Compressed air at 5 bar enters a rotating hollow shaft at the top of a motor. We need the stationary piece that joins the air fitting to that shaft.

Measure from its seat, a recess in the motor's cover 22.04 mm across and 0.7 mm deep. The cover has an 11.2 mm hole for the shaft and three 2.2 mm holes, evenly spaced on a 9 mm radius; M2 screws come through from below and project 5 mm. The shaft is 10 mm across, ends 6.2 mm above the seat and turns at up to 200 rpm. A bought lip seal of 10 x 14 x 3 mm runs on it. The machine's air fitting has a 5 mm long M6 thread and a body 11.4 mm across. Its seat is to be 30.2 mm up. Yearly need: 800.

The air tries to lift this piece off the cover with 0.5 MPa over at most the seal seat's 154 mm², or 77 N. Three M2 screws share that at 26 N each, so the screws set no difficulty; room for them does. The air also pushes the seal down out of its seat, with 0.5 MPa over the 75 mm² between shaft and seat, or 38 N. The cover's floor round its 11.2 mm hole holds it in.

The outside is 22 mm, to locate in the recess. With the screws on a 9 mm radius, 1 mm of metal remains both outside the thread and toward the 14 mm seal seat. The threads are 5.5 mm deep for 5 mm of screw.

It is turned from 6061 bar, seal seat first, and anodised black. Above the 3 mm deep seat, an 11.2 mm bore clears the shaft by 0.6 mm all round and ends 2.8 mm beyond it. From there a 5 mm bore leads to the top, which is also the tapping size for the M6 port. That thread is 8 mm deep. The top 2 mm is stepped down to 19.4 mm.

CAD program (build123d, mm):

```python
"""Neck."""

import math
from collections import namedtuple
from build123d import *

Z = Vector(0, 0, 1)
CUT = Mode.SUBTRACT


def polar(r, angle):
    return r * math.cos(math.radians(angle)), r * math.sin(math.radians(angle))


PITCH = {1.6: 0.35, 2: 0.4, 2.5: 0.45, 3: 0.5, 4: 0.7, 6: 1}
RUN_OUT = 3  # pitches drilled below a blind thread
REAM_OUT = 0.5  # drilled below a blind reamed hole
REAM_STOCK = 0.2
POINT = 0.5 / math.tan(math.radians(59))  # a drill's point, in diameters
Holes = namedtuple("Holes", "spots d depth kind blind sink", defaults=("drill", False, 0))


def along(direction, points):
    return [(Vector(p), Vector(direction)) for p in points]


def down(z, points):
    return along(-Z, [(*p, z) for p in points])


def up(z, points):
    return along(Z, [(*p, z) for p in points])


def circle_of(r, angles):
    return [polar(r, a) for a in angles]


def core_of(holes):
    """Diameter and depth of the drill that goes first."""
    if holes.kind == "tap":
        return holes.d - PITCH[holes.d], holes.depth + RUN_OUT * PITCH[holes.d] * holes.blind
    if holes.kind == "ream":
        return round(20 * (holes.d - REAM_STOCK)) / 20, holes.depth + REAM_OUT * holes.blind
    return holes.d, holes.depth


def drill(*groups):
    """Cuts holes in the piece that is being built. A blind hole ends in the drill's point."""
    for holes in groups:
        core, deep = core_of(holes)
        r, lead = holes.d / 2, 0.3
        wall = [(holes.sink / 2, -lead), (holes.sink / 2, 0), (r, holes.sink / 2 - r)] if holes.sink else [(r, -lead)]
        step = [(core / 2, holes.depth), (core / 2, deep)] if deep > holes.depth else []
        tip = deep + POINT * core * (holes.blind and holes.kind != "flat")
        tool = Solid.revolve(section([(0, -lead), *wall, (r, holes.depth), *step, (0, tip)]).face(), 360, Axis.Z)
        with Locations(*[Plane(at, z_dir=into) for at, into in holes.spots]):
            add(tool, mode=CUT)


def outline(corners):
    """A sketch through (x, y) or (x, y, corner radius)."""
    area = sum(a[0] * b[1] - b[0] * a[1] for a, b in zip(corners, [*corners[1:], corners[0]]))
    with BuildSketch() as sketch:
        Polygon(*[c[:2] for c in (corners if area > 0 else corners[::-1])], align=None)
        for x, y, radius in (c for c in corners if len(c) == 3):
            fillet(sketch.vertices().sort_by_distance((x, y, 0))[0], radius)
    return sketch.sketch


def chamfered(profile):
    """The points of a turned profile, in which (r, z, c) is a corner broken by c."""
    points = []
    for before, here, after in zip([profile[-1], *profile], profile, [*profile[1:], profile[0]]):
        if len(here) == 2:
            points.append(here)
            continue
        for other in (before, after):
            share = here[2] / math.dist(here[:2], other[:2])
            points.append((here[0] + (other[0] - here[0]) * share, here[1] + (other[1] - here[1]) * share))
    return points


def section(profile):
    """Half the section of a round piece about z."""
    return Plane.XZ * outline(chamfered(profile))


NECK_R = 11
NECK_L = 30.2
NECK_SCREWS = circle_of(9, (90, 210, 330))
SEAL = (10, 14, 3)
NECK = [(SEAL[1] / 2, 0, 0.3), (NECK_R, 0, 0.3), (NECK_R, NECK_L - 2, 0.5), (9.7, NECK_L - 2), (9.7, NECK_L, 0.3), (2.5, NECK_L), (2.5, 9),
        (5.6, 9), (5.6, SEAL[2]), (SEAL[1] / 2, SEAL[2])]
NECK_HOLES = {"cover screws": Holes(up(0, NECK_SCREWS), 2, 5.5, "tap", True), "air port": Holes(down(NECK_L, [(0, 0)]), 6, 8, "tap")}

with BuildPart() as neck:
    revolve(section(NECK), Axis.Z)
    drill(*NECK_HOLES.values())

result = neck.part
```
